Turning this knob sets a robotic mower's cutting height, in seven steps from 20 to 50 mm.

- Datum: centre of the knob's underside. Angles are seen from above, anticlockwise, with 0° toward the tail.
- Column: 9.6 mm across with two flats 8 mm apart, ending at z = 6.7, and a 14 mm shoulder up to 0.7. A 2.9 mm screw with a 5.5 mm head enters its end.
- At the 45 mm setting the flats face 0° and 180°, and the scale mark is at -100°. Each step lower turns the knob by +50°.
- A 5 mm ball at 180°, radius 19.6 mm, is pushed up with 5 N and should rise 1.2 mm at each step.
- The steps must hold against 0.05 Nm.
- Scale marks start at radius 23 mm; 20 mm of height is free.
- Used with wet hands, outdoors.
- 60,000 a year.

A knob used outdoors suits moulded ASA, which stands sun and rain.

The underside has seven notches, 50° apart from -70° to 230°, one for each setting. They are square vees, 1.8 mm deep with a rounded root, so the 5 mm ball touches both flanks when it has risen 1.2 mm. On a 45° flank, 5 N at 19.6 mm gives about 0.1 Nm before friction, twice what the steps must hold.

At 42 mm across, the rim reaches 1.4 mm past the ball's centre and stops 2 mm short of the scale. Nine shallow scallops give wet fingers a grip. The knob is 12.5 mm high, with a raised pointer on top at -100°.

A ring-shaped hollow below keeps the mass of plastic down. The socket fits the flats with 0.1 mm of play. Above it a 2 mm web takes the screw, whose head sinks into the top.

CAD program (build123d, mm):

```python
"""Height dial. z from its underside."""

import math
from build123d import *

SMALL = (2.9, 9.5, 5.5, 2.4, 2.3, 3.2)
CUT_Z = 45
CUT_HEIGHTS = (20, 50)
CUT_RANGE = [height - CUT_Z for height in CUT_HEIGHTS]
CAM_LEAD = 36
COLUMN_D = 14
DIAL_D = 42
DIAL_RANGE = [rise * 360 / CAM_LEAD for rise in CUT_RANGE]
DIAL_STEPS = 6
DETENT_R = 19.6
BALL_D = 5
DETENT_DEEP = 1.2
VEE_DEEP = DETENT_DEEP + BALL_D / 2 * (math.sqrt(2) - 1)


def unit(angle, r=1.0):
    return (r * math.cos(math.radians(angle)), r * math.sin(math.radians(angle)))


def rod(d, z0, z1, at=(0, 0)):
    return Solid.make_cylinder(d / 2, abs(z1 - z0), Plane((*at, min(z0, z1))))


def post(d, root, tip, at=(0, 0), draft=0.7):
    """A drafted boss or pin, d across at its tip."""
    high = abs(tip - root)
    return Solid.make_cone(d / 2 + high * math.tan(math.radians(draft)), d / 2, high, Plane((*at, root), z_dir=(0, 0, tip - root)))


def rib(x0, x1, y0, y1, root, tip, draft=0.6):
    """A drafted rib, as large as given at its tip."""
    (x0, x1), (y0, y1) = sorted((x0, x1)), sorted((y0, y1))
    ends = ((root, abs(tip - root) * math.tan(math.radians(draft))), (tip, 0))
    return Solid.make_loft([Wire.make_polygon([(x0 - g, y0 - g, z), (x1 + g, y0 - g, z), (x1 + g, y1 + g, z), (x0 - g, y1 + g, z)]) for z, g in ends], ruled=True)


def outline(points, radius=0):
    """A flat face through points; a third number in a point is that corner's own radius."""
    with BuildSketch() as sketch:
        add(Face(Wire.make_polygon([p[:2] for p in points])))
        for point in points:
            if r := point[2] if len(point) > 2 else radius:
                fillet(sketch.vertices().sort_by_distance((*point[:2], 0))[0], r)
    face = sketch.face()
    return face if face.normal_at().Z > 0 else -face


def prism(face, start, end, plane=Plane.XY):
    return Solid.extrude(plane.offset(start) * face, plane.z_dir * (end - start))


def around(count, radius, start=0.0, at=(0, 0)):
    return [(at[0] + x, at[1] + y) for x, y in (unit(start + 360 * k / count, radius) for k in range(count))]


def turned(profile, at=(0, 0)):
    """A profile of (radius, z) revolved about an upright axis."""
    return Solid.revolve(Face(Wire.make_polygon([(r, 0, z) for r, z in profile])), 360, Axis.Z).translate((*at, 0))


r = DIAL_D / 2
with BuildPart() as dial:
    add(turned([(0, 0), (r, 0), (r - 0.6, 11), (r - 2, 12.5), (4.2, 12.5), (4, 8.7), (0, 8.7)]))
    add([post(7, 13, 2.6, at, 1) for at in around(9, r + 2.6, 20)], mode=Mode.SUBTRACT)
    add(turned([(8, 0), (r - 2.8, 0), (r - 3.3, 10.2), (8.15, 10.2)]), mode=Mode.SUBTRACT)
    add(Rot(Z=sum(DIAL_RANGE) / 2) * rib(7, r - 3, -0.8, 0.8, 12, 13.3))  # pointer
    notch = prism(outline([(-VEE_DEEP, 0), (VEE_DEEP, 0), (0, VEE_DEEP, 1)]), DETENT_R - 4, DETENT_R + 4, Plane.YZ)
    add([Rot(Z=180 + DIAL_RANGE[0] + (DIAL_RANGE[1] - DIAL_RANGE[0]) * k / DIAL_STEPS) * notch for k in range(DIAL_STEPS + 1)], mode=Mode.SUBTRACT)
    add([rod(COLUMN_D + 0.4, 0, 0.8), post(9.7, 0, 6.7, draft=0.8) & rib(-4.05, 4.05, -6, 6, 0, 6.7, 0.8), rod(SMALL[5], 0, 12)], mode=Mode.SUBTRACT)

result = dial.part
```
